Our probe should hang from a hook, and the loop it hangs by must fold flat when it isn't needed. Your datum is the loop's pivot line, across the housing near its tail.

On each side there is a 1.7 mm hole along that line. It opens at the surface, 9.7 mm from the middle, and runs in to 3.7 mm from the middle. The housing between is a round keel of 9.7 mm radius, its axis 1.2 mm above the pivot. Ribs on the keel end 23.3 mm ahead of the pivot, and the folded loop should lie behind them, against the keel.

A small nub on each side, 11.7 mm ahead, has its crest 1.3 mm below the pivot line and 10.2 mm from the middle. The loop must snap over both nubs and stay folded. Hanging load is 10 N. We make 3,000 a year.

Stainless 304 wire, drawn spring-hard and 1.5 mm thick, serves as hinge, spring and hook in one bent piece. Every bend has the same 1.6 mm radius, so one tool makes them all.

The ends turn inward for 6.5 mm, of which about 5.5 mm sits in the holes. They are sprung in and need no fastener. The legs stand with their inner faces 9.9 mm from the middle. That clears the keel by 0.2 mm and puts each leg 0.3 mm behind its nub's crest, so the wire has to flex outward to open.

The legs run straight for 16 mm past the nubs, then bend down at 60° until the crossbar touches the underside of the keel, its centre 9.25 mm below the pivot. The bar lies 21.3 mm ahead, just behind the ribs. With 10 N at its middle it sees at most 10 x 21.3 / 4 / 0.33 = 161 MPa, little for hard wire.

The model, in CadQuery:

```python
"""Bail."""

import math
import cadquery as cq

KEEL_Y = -10.5
KEEL_R = 9.7
BAIL_D = 1.5
BAIL_R = 1.6
BAIL_Y = -11.7
BAIL_Z = 10.65
BAIL_LEG = 16
BAIL_KINK = 60
BAIL_STUB = 6.5
BAIL_DROP = BAIL_Y - (KEEL_Y - KEEL_R - BAIL_D / 2)  # the bar lies on the keel


def tan(degrees):
    return math.tan(math.radians(degrees))


def bail_corners():
    half = [(0, 0, BAIL_Z - BAIL_STUB), (0, 0, BAIL_Z), (-BAIL_LEG, 0, BAIL_Z), (-BAIL_LEG - BAIL_DROP / tan(BAIL_KINK), -BAIL_DROP, BAIL_Z)]
    return [cq.Vector(*p) for p in half] + [cq.Vector(x, y, -z) for x, y, z in half[::-1]]


path = cq.Wire.makePolygon(bail_corners()).fillet(BAIL_R)
bail = (
    cq.Workplane("XY", origin=bail_corners()[0].toTuple())
    .circle(BAIL_D / 2)
    .sweep(cq.Workplane(obj=path))
)

result = bail
```
